First gear on a small toy motor; it drives a wheel at a quarter of the motor's speed.

- Datum: the motor's front face, distances along the shaft away from it.
- Shaft: plain steel, 1 mm, ends at 3.9. The motor's bush stands out to 0.6 and must not be rubbed.
- Wheel: acetal, 32 teeth, module 0.5, 20 degrees, shifted inward by 0.35 module; tip diameter 16.9, root 14.4; face from 2.0 to 3.5; 10 mm from the shaft.
- Room: a round well, 5.9 across, open toward the wheel, floor at 5.3.
- Load: 0.22 mN m at stall; 10,000 rpm, either way round when a child twists the toy.
- Runs dry, indoors, and should be quiet.
- Must not creep along the shaft.
- 200,000 a year.

A quarter of the speed from a 32-tooth wheel means eight teeth. So few teeth have thin roots, so I shift them outward by 0.35 module to match the wheel. That makes them 0.87 mm thick at the pitch circle. The tip diameter is 5.25 mm, which turns freely in the well.

Acetal moulds cleanly at this size, and under so light a load it runs dry against the wheel. The wheel is acetal too, and such a pair wears faster than unlike plastics and can squeak, so the first sets must be listened to. The load is tiny: 0.22 N mm at a 2 mm radius is 0.11 N.

The bore is blind. Its 0.9 mm floor bottoms on the shaft's end, so the pinion can't be pushed on too far and stays 0.3 mm off the bush. Behind a 0.3 mm lead-in the shaft is gripped over 2.7 mm by three flats, 0.05 mm tight, with clear flats between them, which is gentler on the thin gear than a tight round hole. The teeth run the full 3.9 mm length and cover the wheel's face with room at both ends. The gate sits in the middle of the closed end, away from the teeth.

CAD program (CadQuery, mm):

```python
"""Motor pinion. z = 0 is its closed end, 4.8 from the motor's front face, and z runs toward the motor."""

import math
import cadquery as cq

GRIP = 0.05  # interference of the steel shaft on three flats of its hole
SLIP = 0.1  # a push fit is tight on three flats, and clear elsewhere
LEAD_IN = 0.3
MODULE, PRESSURE_ANGLE, SHIFT, BACKLASH = 0.5, 20, 0.35, 0.08
PINION_TOOTH = (0.9, 1.5)
MOTOR_TEETH = 8
PINION_LENGTH = 3
PINION_FLOOR = 0.9  # the pinion bottoms on the end of its shaft
MOTOR_SHAFT_D = 1


def teeth(count, shift, length):
    """An involute gear with one tooth on +x."""
    pitch_r, pressure = MODULE * count / 2, math.radians(PRESSURE_ANGLE)
    base_r = pitch_r * math.cos(pressure)
    addendum, dedendum = PINION_TOOTH
    tip_r, root_r = pitch_r + MODULE * (addendum + shift), pitch_r - MODULE * (dedendum - shift)
    half = (MODULE * (math.pi / 2 + 2 * shift * math.tan(pressure)) - BACKLASH / 2) / (2 * pitch_r)
    start_r = max(base_r, root_r)
    middle_r = (start_r + tip_r) / 2

    def flank(r, side):
        roll = math.acos(min(base_r / r, 1))
        angle = side * (half + math.tan(pressure) - pressure - math.tan(roll) + roll)
        return r * math.cos(angle), r * math.sin(angle)

    tooth = (
        cq.Workplane("XY")
        .moveTo(*flank(root_r / 2, -1))
        .lineTo(*flank(start_r, -1))
        .threePointArc(flank(middle_r, -1), flank(tip_r, -1))
        .threePointArc((tip_r, 0), flank(tip_r, 1))
        .threePointArc(flank(middle_r, 1), flank(start_r, 1))
        .lineTo(*flank(root_r / 2, 1))
        .close()
        .extrude(length)
    )
    gear = cq.Workplane("XY").circle(root_r).extrude(length)
    for i in range(count):
        gear = gear.union(tooth.rotate((0, 0, 0), (0, 0, 1), i * 360 / count))
    return gear


def lead_in(d, mouth, size=LEAD_IN):
    """The cone that opens a hole's mouth."""
    depth = size + SLIP
    r = d / 2 + size
    return (
        cq.Workplane("XZ")
        .polyline([(0, mouth), (r, mouth), (r - depth, mouth - depth), (0, mouth - depth)])
        .close()
        .revolve(360, (0, 0), (0, 1))
    )


def peg_pin(mouth, end, d, crush):
    """A six-sided hole for a round peg or shaft. Every other flat is tight, so that its boss gives in bending."""
    clear = (
        cq.Workplane("XY", origin=(0, 0, end))
        .polygon(6, (d + SLIP) / math.cos(math.pi / 6))
        .extrude(mouth - end)
    )
    tight = (
        cq.Workplane("XY", origin=(0, 0, end))
        .transformed(rotate=(0, 0, 30))
        .polygon(3, (d - crush) / math.cos(math.pi / 3))
        .extrude(mouth - end)
    )
    return clear.intersect(tight).union(lead_in(d, mouth))


gear = teeth(MOTOR_TEETH, SHIFT, PINION_FLOOR + PINION_LENGTH)
result = gear.cut(peg_pin(PINION_FLOOR + PINION_LENGTH, PINION_FLOOR, d=MOTOR_SHAFT_D, crush=GRIP))
```
